One of the two pins on which a robot's head nods; this one also tells a sensor the head's angle. Take the inner face of the neck fork's leg as z = 0, with z pointing outward.

A ball bearing, 8 × 16 × 5 mm, sits at z = 0.8 to 5.8; its inner ring is about 10.5 mm across. Outside it, a hub with an 8.03 mm bore fills z = 6.1 to 23.7 and must turn with the pin, through a 3 mm spring pin across both at z = 14. The head frame's leg is screwed to the hub's outer face and reaches up to z = 26; an 8.3 mm slot in it passes over the pin's end.

On the inside, a magnetic angle sensor has its chip's face at z = −14. It needs a 6 × 2.5 mm magnet 1.5 mm away, centred on the axis. The head weighs 1.5 kg, and a child may add 100 N. 1,000 a year.

The pin is turned from 303 stainless steel. It needs no plating on the bearing's seat, and it is hardly magnetic, so it doesn't draw the field away from the sensor.

The outer 25 mm is 8 mm thick and carries bearing, hub and frame. Inside the bearing it steps up to 10.4 mm, a shoulder that rests on the inner ring but stays off the shield. So the pin goes in from inside the fork and can't come out through it.

That thicker end runs back to z = −12.5, which puts the magnet 1.5 mm from the chip. The magnet is glued into a pocket 6.1 mm wide and 2.5 mm deep, flush with the end.

If one side takes the whole 115 N at the frame's leg, 21.6 mm from the bearing's middle, the bending is 2.5 N m, or about 49 MPa in 8 mm. The 3 mm cross hole lies halfway between the two, where the bending is half as much. But it stands upright, in line with the load, and leaves only 22 of the pin's 50 mm³ of section modulus, so the stress there is higher, about 56 MPa, if the hub that stiffens the pin is left out. 303 yields at about 200 MPa. A 0.5 mm chamfer leads the tip into hub and frame.

CAD program (build123d, mm):

```python
"""Sensor pivot."""

import math
from build123d import *

WALL = 3
EAR_Y = 121
RING_DEEP = 10
SHEET_T = 2.28
EAR_POST = 30
FRAME_Y = EAR_Y - RING_DEEP - WALL - EAR_POST
FORK_Y = 52
CUP_PILOT = 1.5
NOD_POST = 15
PIVOT_D = 8
PIVOT_BOSS = 16
CROSS_PIN = 3
CROSS_PIN_AT = 14


def rod(radius, length, at, way, draft=0):
    """A round post or hole from a point along a direction; it widens by its draft."""
    plane = Plane(at, z_dir=way)
    if draft:
        return Solid.make_cone(radius, radius + length * math.tan(math.radians(draft)), length, plane)
    return Solid.make_cylinder(radius, length, plane)


def chamfered(profile):
    """A profile of (radius, z) corners; a third figure is the chamfer at that corner."""
    out = []
    for k, (r, z, *size) in enumerate(profile):
        for r1, z1, *_ in (profile[k - 1], profile[(k + 1) % len(profile)]) if size else ():
            share = size[0] / math.hypot(r1 - r, z1 - z)
            out.append((r + (r1 - r) * share, z + (z1 - z) * share))
        out += [] if size else [(r, z)]
    return out


def turned(profile, *rounds):
    """A profile revolved about z. Each of the rounds is one of its corners and a radius."""
    with BuildPart() as part:
        with BuildSketch(Plane.XZ) as outline:
            Polygon(*chamfered(profile), align=None)
            for corner, radius in rounds:
                fillet(outline.vertices().sort_by_distance(corner)[0], radius)
        revolve(axis=Axis.Z)
    return part.part


PIVOT_FROM = 1.5 - NOD_POST
PIVOT_NECK = SHEET_T - CUP_PILOT
PIVOT_TIP = FRAME_Y - FORK_Y
PIVOT_SHOULDER = 5.2
PIVOT_END = [(PIVOT_SHOULDER, PIVOT_NECK), (PIVOT_D / 2, PIVOT_NECK), (PIVOT_D / 2, PIVOT_TIP, 0.5), (0, PIVOT_TIP)]
MAGNET, MAGNET_FROM = (6, 2.5), PIVOT_FROM + 1  # 1.5 from the sensor's chip
SENSOR_PIVOT = [(0, MAGNET_FROM), (PIVOT_SHOULDER, MAGNET_FROM, 0.4), *PIVOT_END]


def cross_hole():
    return rod(CROSS_PIN / 2, 2 * PIVOT_BOSS, (0, -PIVOT_BOSS, CROSS_PIN_AT), (0, 1, 0))


profile = SENSOR_PIVOT
socket = rod(MAGNET[0] / 2 + 0.05, MAGNET[1], (0, 0, MAGNET_FROM), (0, 0, 1))

with BuildPart() as pin:
    add(turned(profile))
    add([socket, cross_hole()], mode=Mode.SUBTRACT)

result = pin.part
```
